An idler wheel slides lengthwise inside a track beam, pushed forward by springs. Two side members carry the push from a crosspiece to the axle. Distances are from the axle's axis and the wheel's middle plane.

- The axle is held in a 50 mm bush through each member.
- The wheel assembly is 110 mm wide and needs 2 mm free on each side to go in.
- The beam's walls are 74 mm from the middle plane.
- The member slides between a runner 32.4 mm below the axis and a guide 55.6 mm above it. The runner lies 53 to 68 mm from the middle plane, the guide 59 to 74 mm.
- The crosspiece's front face is 165 mm behind the axis, and the spring thrust acts 31 mm above it.
- The springs push with up to 99 kN on the pair.
- The ground pushes the wheel up with as much as 29 kN, which the pair passes to the guides.
- In a turn the ground also pushes the wheel sideways with 17 kN, 186 mm below the axis. The bushes' flanges pass that push to the beam's walls, but the pair must hold the tilt.

Conditions are grease and some grit. The yearly number is 120.

Each arm takes 49.5 kN in compression, along a line that enters 31 mm above the axle. That offset makes 1.5 kNm, which the runner and guide must resist, so the arm should be long as well as strong. At 200 mm overall the end reactions are about 8 kN from the offset alone. The ground adds 14.5 kN upward on each arm. On the straight, with both at their highest, the runner is unloaded and the guide takes the whole 14.5 kN, centred 1,535 Nm / 14.5 kN = 106 mm behind the axle, which is within the arm's top edge. In a turn the tilt is 17 kN x 186 mm = 3.2 kNm. Over the 126 mm between the arms' middles it adds 25.1 kN to one arm and takes as much from the other. One guide then takes 39.6 kN; the other arm is pressed down with 10.6 kN, which with the offset's 8 kN puts under 19 kN on its runner.

I laser-cut it from 12 mm S355 and weld it to the crosspiece. The inner face is 57 mm from the middle plane, and 5 mm remains to the wall. The height is 86.5 mm in an 88 mm slideway, 1.5 mm of play. At the crosspiece the thrust runs 20 mm above the arm's mid-height: 48 MPa direct plus 65 MPa bending makes 113 MPa.

The 50.4 mm hole lets the bush slide in, and its bearing pressure is 49,500 / (50 x 12) = 82 MPa. With the ground's push the bush bears 51,600 N, or 86 MPa, and in a turn 63,400 N, or 106 MPa. Only 6.8 mm is left below the hole, but the main thrust goes rearward into the full plate, and where a turn presses an arm down, the runner lies under that strip. The front corners have 15 mm radii.

The part in CadQuery (millimetres):

```python
"""Fork arm. The origin is on the axle's axis, with x rearward and y up; z starts at one face of the plate, not at the wheel's middle plane."""

import cadquery as cq

PLATE_T = 12
ARM_ABOVE = 54.5
ARM_BELOW = 32
ARM_NOSE = 35
ARM_L = 165
ARM_R = 15
BUSH_D = 50
ARM_HOLE = BUSH_D + 0.4

arm = (
    cq.Workplane("XY")
    .moveTo(-ARM_NOSE, -ARM_BELOW)
    .rect(ARM_NOSE + ARM_L, ARM_BELOW + ARM_ABOVE, centered=False)
    .extrude(PLATE_T)
    .edges("|Z and <X")
    .fillet(ARM_R)
    .cut(cq.Workplane("XY").circle(ARM_HOLE / 2).extrude(PLATE_T))
)

result = arm
```
